- Keeps two wheel bearings apart in the wheel carrier of a small field robot.
- Bearings: 6204, 20 x 47 x 14 mm, in a straight bore of 46.98 mm. The gap between them is 12 mm.
- It may touch the stationary outer rings only. Inside it a sleeve of 27 mm diameter turns with the shaft, and that sleeve is 12 mm long as well.
- Passes side load from one outer ring to the other: up to 500 N when the wheel is pushed inward.
- Sealed space, no maintenance.
- 40 a year.

This is a plain ring, so its faces and its fit are all that matter. It is turned from 303 stainless hollow bar, which leaves little to bore out and cuts cleanly.

The length is 12 mm, equal to the turning sleeve's, so that neither pair of rings is forced sideways against the other.

The outside is 46.8 mm. That leaves 0.18 mm in the bore: it slides in by hand after the first bearing, yet stays centred.

The bore is 41 mm, which leaves 7 mm all round the turning sleeve and keeps the end faces out on the outer rings. The 2.9 mm wall gives about 400 mm² of section, so 500 N makes little more than 1 MPa. Edges are broken by 0.3 mm so that no burr lifts a bearing off its face.

The model, in CadQuery:

```python
"""Outer spacer."""

import cadquery as cq

BEARING_OD = 47
BEARING_GAP = 12


def sleeve(bore, outside, length, edge=0.3):
    return (
        cq.Workplane("XY")
        .circle(outside / 2)
        .circle(bore / 2)
        .extrude(length)
        .faces("<Z or >Z")
        .edges()
        .chamfer(edge)
    )


OUTER_SPACER = sleeve(41, BEARING_OD - 0.2, BEARING_GAP)

result = OUTER_SPACER
```
